- Base of a powered hand's forearm unit; 20 a year, worn indoors.
- Datum: midway across the drive block's front face and 9 mm below its lower edge; x to the hand, z away from the arm.
- Foam liner below: outside radius 37 mm, axis at z -30, 86 mm long.
- Drive block: underside at z 9, x 0 to -27, 64 mm wide. Threads: M3 at x -3, y ±9; M2 at x -23, y ±30.
- Cover: 65.2 mm wide inside, rear wall at x -84.6, lower edge at z 2. M2.5 side screws at x -43 and -69, z 5.5, into knurled hot-set inserts 4 mm long, of the size made for a 3.5 mm hole.
- Battery 34 x 52 x 11 mm, centred at x -50, held down by hook-and-loop tape; its leads leave at the rear near y 12. Charger and slack leads lie behind it, off the encoders above.
- M8 charging socket, 10.2 mm flange, at x -77, facing the arm.
- Release lever outside y 32: pivot x -15.3, z 17.8; 8 mm knob at radius 20, swinging 52.5° either side of rearward. Stop it at the bottom.
- Load: 1 N m pitching from the hand.

A curved bed, wells from below and a thin upright screen in one piece suit powder-printed PA12; twenty a year would never pay for a mould.

- The bed has the liner's 37 mm radius. Its crown lies at z 7, which leaves 2 mm under the flat top.
- Eight pockets beside the crown take out bulk and leave 2 mm over the bed.
- The upper part is 64.6 mm wide, 0.3 mm clear of the cover on each side. Below z 2 it widens to 68 mm and carries the cover's edge.
- The block's front and rear screws stand 20 mm apart, so 1 N m pulls about 50 N on a pair. The M3 heads bear on 1 mm, the M2 heads on 4 mm. The M3 heads are 1.65 mm high: on a floor of 1.8 mm they would stand up to 0.7 mm out of the bed into the foam, and on 1 mm they end just inside it. At 25 N a head, that floor is sheared by under 2 MPa, which is little for PA12. The M3 screws are 5 mm long and hold by 4 mm in the block; 6 mm ones would meet the bottom of its 5 mm deep holes. The M2 wells are open at the side and the M3 wells at the front, where no printable wall has room.
- A low rib holds the battery in front. Behind it a 24 mm high screen carries the charger and holds back the leads.
- The socket sits in a well from below. A side recess clears the lever and stops it.

The model, in FreeCAD:

```python
"""Cuff."""

import math
import FreeCAD as App
import Part
from FreeCAD import Vector

PLATE_R = 1.5
INSERT_L = 4
ARM_R = 34
ARM_Z = -30
LINER_T = 3
COVER_L = 86
COVER_W = 68
COVER_WALL = 1.4
COVER_Z0 = 2
COVER_SCREWS, COVER_SCREW_Z = (-69, -43), 5.5
CUFF_TOP, CUFF_PLAY, CUFF_EDGE_Y, CUFF_WALL = 9, 0.3, 25, 2
CUFF_POCKETS, CUFF_POCKET_Y = [(-77.5, 10), (-56, 19), (-33, 13), (-11, 18)], (13, 30.5)  # middle and length
SCREEN_W, SCREEN_H, SCREEN_T = 58, 24, 1.4  # keeps the slack leads behind it off the encoders
CHARGE_AT, CHARGE_WELL, CHARGE_BOSS = (-77, 0), 10.8, 13.6  # the socket faces the arm: the hand can't be worn while it charges
WHEEL_X = -15.2
WHEEL_Z = 19
THROW, PAST_CENTRE, RELEASE_SWING = 1.2, 5, 105  # the lever's pivot lies 1.2 off the drive wheels' centre, 5 degrees past dead centre; the lever swings 105 degrees
LEVER_R = 20
LEVER_GAP = 0.2
LEVER_HUB_D = 12
KNOB_D = 8
KNOB_H = 6
BLOCK_W = 64
BLOCK_FRONT = 6
CHEEK_Y = (-30, 30)
CUFF_SCREWS = (-9, 9)
CHEEK_SCREW_X = -23
BATTERY_X = -50
BATTERY_W = 34
BATTERY_T = 11
X, Y, Z = Vector(1, 0, 0), Vector(0, 1, 0), Vector(0, 0, 1)


def sin(a):
    return math.sin(math.radians(a))


def cos(a):
    return math.cos(math.radians(a))


def polar(r, a):
    return Vector(r * cos(a), r * sin(a), 0)


PIVOT_X, PIVOT_Z = WHEEL_X - THROW * sin(PAST_CENTRE), WHEEL_Z - THROW * cos(PAST_CENTRE)
PIVOT = App.Placement(Vector(PIVOT_X, 0, PIVOT_Z), App.Rotation(X, -90) * App.Rotation(Z, 180))  # axes at the lever's pivot: X to the elbow, Y away from the arm, Z out to the lever


def lever_outline():
    hub, knob, lean = LEVER_HUB_D / 2, KNOB_D / 2, math.degrees(math.acos((LEVER_HUB_D - KNOB_D) / 2 / LEVER_R))
    end = Vector(LEVER_R, 0, 0)
    back = [polar(hub, a) for a in (lean, 180, -lean)]
    front = [end + polar(knob, a) for a in (-lean, 0, lean)]
    return Part.Face(Part.Wire([
        Part.Arc(*back).toShape(),
        Part.makeLine(back[2], front[0]),
        Part.Arc(*front).toShape(),
        Part.makeLine(front[2], back[0]),
    ]))


def lever_room(height):
    """What the lever sweeps; its ends are the lever's stops."""
    reach = LEVER_R + KNOB_D / 2 + CUFF_PLAY
    arc = [polar(reach, a) for a in (-RELEASE_SWING / 2, 0, RELEASE_SWING / 2)]
    sector = Part.Face(Part.Wire([
        Part.Arc(*arc).toShape(),
        Part.makeLine(arc[2], Vector(0, 0, 0)),
        Part.makeLine(Vector(0, 0, 0), arc[0]),
    ]))
    parts = [Part.makeCylinder(LEVER_HUB_D / 2 + CUFF_PLAY, height)]
    for side in (-1, 1):
        lever = lever_outline().extrude(Z * height)
        parts.append(lever.rotated(Vector(0, 0, 0), Z, side * RELEASE_SWING / 2))
        parts.append(Part.makeCylinder(KNOB_D / 2 + LEVER_GAP, height, polar(LEVER_R, side * RELEASE_SWING / 2)))
    return sector.extrude(Z * height).multiFuse(parts).removeSplitter()


CUFF_L, CUFF_W, BED_R = COVER_L - COVER_WALL - CUFF_PLAY, COVER_W - 2 * COVER_WALL - 2 * CUFF_PLAY, ARM_R + LINER_T
CHEEK_SEAT, CUFF_SEAT = 5, 8  # screw heads under the drive block; the M3 heads, 1.65 high, stay inside the bed
CHEEK_WELL, CUFF_WELL = 4.4, 6  # their wells are open toward the cover's skirt and the wrist, where no wall has room
BAY_FRONT, SCREEN_X = BATTERY_X + BATTERY_W / 2 + CUFF_PLAY, BATTERY_X - BATTERY_W / 2 - 3 * CUFF_PLAY
LEAD_WAY = (12, 6)  # y and width of the slot in the screen for the pack's leads

edge = ARM_Z + math.sqrt(BED_R**2 - CUFF_EDGE_Y**2)
half = [(CUFF_EDGE_Y + 1, edge), (COVER_W / 2, COVER_Z0 - 2), (COVER_W / 2, COVER_Z0)]
points = [Vector(-COVER_L, y, z) for y, z in half] + [Vector(-COVER_L, -y, z) for y, z in reversed(half)]
base = Part.Face(Part.makePolygon(points + points[:1])).extrude(X * COVER_L)

plate = Part.makeBox(CUFF_L, CUFF_W, CUFF_TOP - COVER_Z0, Vector(-CUFF_L, -CUFF_W / 2, COVER_Z0))
corners = [e for e in plate.Edges if e.BoundBox.ZLength > 1]
plate = plate.makeFillet(PLATE_R, corners)

cuff = base.fuse(plate).removeSplitter()
cuff = cuff.cut(Part.makeCylinder(BED_R, 3 * COVER_L, Vector(-1.5 * COVER_L, 0, ARM_Z), X))

# pockets beside the crown
crown = Part.makeCylinder(BED_R + CUFF_WALL, 3 * COVER_L, Vector(-1.5 * COVER_L, 0, ARM_Z), X)
pocket_w = CUFF_POCKET_Y[1] - CUFF_POCKET_Y[0]
for x, length in CUFF_POCKETS:
    for y in (-CUFF_POCKET_Y[1], CUFF_POCKET_Y[0]):
        pocket = Part.makeBox(length, pocket_w, CUFF_TOP, Vector(x - length / 2, y, 0))
        cuff = cuff.cut(pocket.cut(crown))

# the battery's bay
bay = Part.makeBox(CUFF_WALL, BATTERY_W / 2, 2 * CUFF_WALL, Vector(BAY_FRONT, -BATTERY_W / 4, CUFF_TOP))

screen = Part.makeBox(SCREEN_T, SCREEN_W, SCREEN_H, Vector(SCREEN_X - SCREEN_T, -SCREEN_W / 2, CUFF_TOP))
screen = screen.cut(Part.makeBox(
    3 * SCREEN_T, LEAD_WAY[1], SCREEN_H,
    Vector(SCREEN_X - 2 * SCREEN_T, LEAD_WAY[0] - LEAD_WAY[1] / 2, CUFF_TOP + BATTERY_T / 4)))

boss = Part.makeCylinder(CHARGE_BOSS / 2, CUFF_WALL, Vector(*CHARGE_AT, CUFF_TOP))
cuff = cuff.multiFuse([bay, screen, boss]).removeSplitter()
cuff = cuff.cut(Part.makeCylinder(CHARGE_WELL / 2, CUFF_TOP, Vector(*CHARGE_AT, 0)))
cuff = cuff.cut(Part.makeCylinder(4.1, 2 * CUFF_TOP, Vector(*CHARGE_AT, 0)))  # M8 neck

at_lever = PIVOT * App.Placement(Vector(0, 0, BLOCK_W / 2 - CUFF_PLAY), App.Rotation())
cuff = cuff.cut(lever_room(KNOB_H).transformed(at_lever.toMatrix()))

for y in CUFF_SCREWS:
    cuff = cuff.cut(Part.makeCylinder(1.7, 2 * CUFF_TOP, Vector(-BLOCK_FRONT / 2, y, 0)))
    x, r, z = BLOCK_FRONT / 2, CUFF_WELL / 2, CUFF_SEAT - CUFF_TOP
    well = Part.Face(Part.Wire([
        Part.Arc(Vector(-x, y + r, z), Vector(-x - r, y, z), Vector(-x, y - r, z)).toShape(),
        Part.makeLine(Vector(-x, y - r, z), Vector(x, y - r, z)),
        Part.makeLine(Vector(x, y - r, z), Vector(x, y + r, z)),
        Part.makeLine(Vector(x, y + r, z), Vector(-x, y + r, z)),
    ]))
    cuff = cuff.cut(well.extrude(Z * CUFF_TOP))

for y in CHEEK_Y:
    cuff = cuff.cut(Part.makeCylinder(1.1, 2 * CUFF_TOP, Vector(CHEEK_SCREW_X, y, 0)))
    cuff = cuff.cut(Part.makeCylinder(CHEEK_WELL / 2, 2 * CUFF_TOP, Vector(CHEEK_SCREW_X, y, CHEEK_SEAT - 2 * CUFF_TOP)))
    middle = y + math.copysign(CHEEK_WELL / 2, y)
    cuff = cuff.cut(Part.makeBox(
        CHEEK_WELL, CHEEK_WELL, CHEEK_SEAT - COVER_Z0,
        Vector(CHEEK_SCREW_X - CHEEK_WELL / 2, middle - CHEEK_WELL / 2, COVER_Z0)))

for x in COVER_SCREWS:
    for side in (-1, 1):
        cuff = cuff.cut(Part.makeCylinder(1.75, INSERT_L + 1, Vector(x, side * CUFF_W / 2, COVER_SCREW_Z), Y * -side))

result = cuff.removeSplitter()
Part.show(result)
```
